On a turret's tilting head, the launcher unit slides onto a shaft that stands out from the camera plate. Datum: tilt axis, x to the right.
- The camera plate has a hexagon bore, 6.2 across flats, from x = -6 to 4, with flats to front and rear. A 2.2 thread-forming screw comes in from the front at x = -1.5.
- The launcher unit's sleeve has the same bore from x = 4.2 to 59.6.
- A knob with an M3 thread, 5 deep, clamps the sleeve's outer end against the plate. It must press on the sleeve, never on the shaft.
- Hand load: 15 N toward the rear at x = 47.5, on the launcher's cocking handle.
- The sleeve must slide off for service, many times.
- 100 a year; low cost per piece.

Bending decides the material's direction. At the plate's face the hand gives 15 N x 43.5 mm = 0.65 N m, and a hexagon of 6 across flats has 26 mm³ against it: 25 MPa. Printed upright, the shaft would take that across its layers, where a print is weakest. So the shaft is printed lying on a flat, solid, with its strands along its length. PETG bends before it breaks.

With 6.0 in bores of 6.2 there is 0.1 at each flat, enough for the sleeve to slide by hand. Both ends are chamfered 0.4.

The inner end has a 1.9 cross hole for the plate's screw. A printed M3 thread would soon wear under the knob, so a steel stud is glued 15 deep into the outer end and stands out 5. The shaft itself stops at x = 58.8, 0.8 inside the sleeve, which leaves the clamping to the sleeve.

The part in CadQuery (millimetres):

```python
"""Cross shaft."""

import math

import cadquery as cq

LEAD = 0.4  # lead-in chamfers
PILOT_22_PETG = 1.9
GLUE = 0.05  # bond line
SHAFT_AF = 6
SHAFT_X0 = -6
SHAFT_X1 = 58.8
SHAFT_SCREW_X = -1.5
STUD_IN = 15

shaft = (
    cq.Workplane(cq.Plane(origin=(SHAFT_X0, 0, 0), xDir=(0, 0, 1), normal=(1, 0, 0)))
    .polygon(6, SHAFT_AF / math.cos(math.radians(30)))
    .extrude(SHAFT_X1 - SHAFT_X0)
    .faces("<X or >X")
    .edges()
    .chamfer(LEAD)
)
screw_hole = (
    cq.Workplane("XZ", origin=(SHAFT_SCREW_X, 0, 0))
    .circle(PILOT_22_PETG / 2)
    .extrude(SHAFT_AF, both=True)
)
stud_hole = (
    cq.Workplane("YZ", origin=(SHAFT_X1, 0, 0))
    .circle(1.5 + GLUE)
    .extrude(-STUD_IN)
)

result = shaft.cut(screw_hole).cut(stud_hole)
```
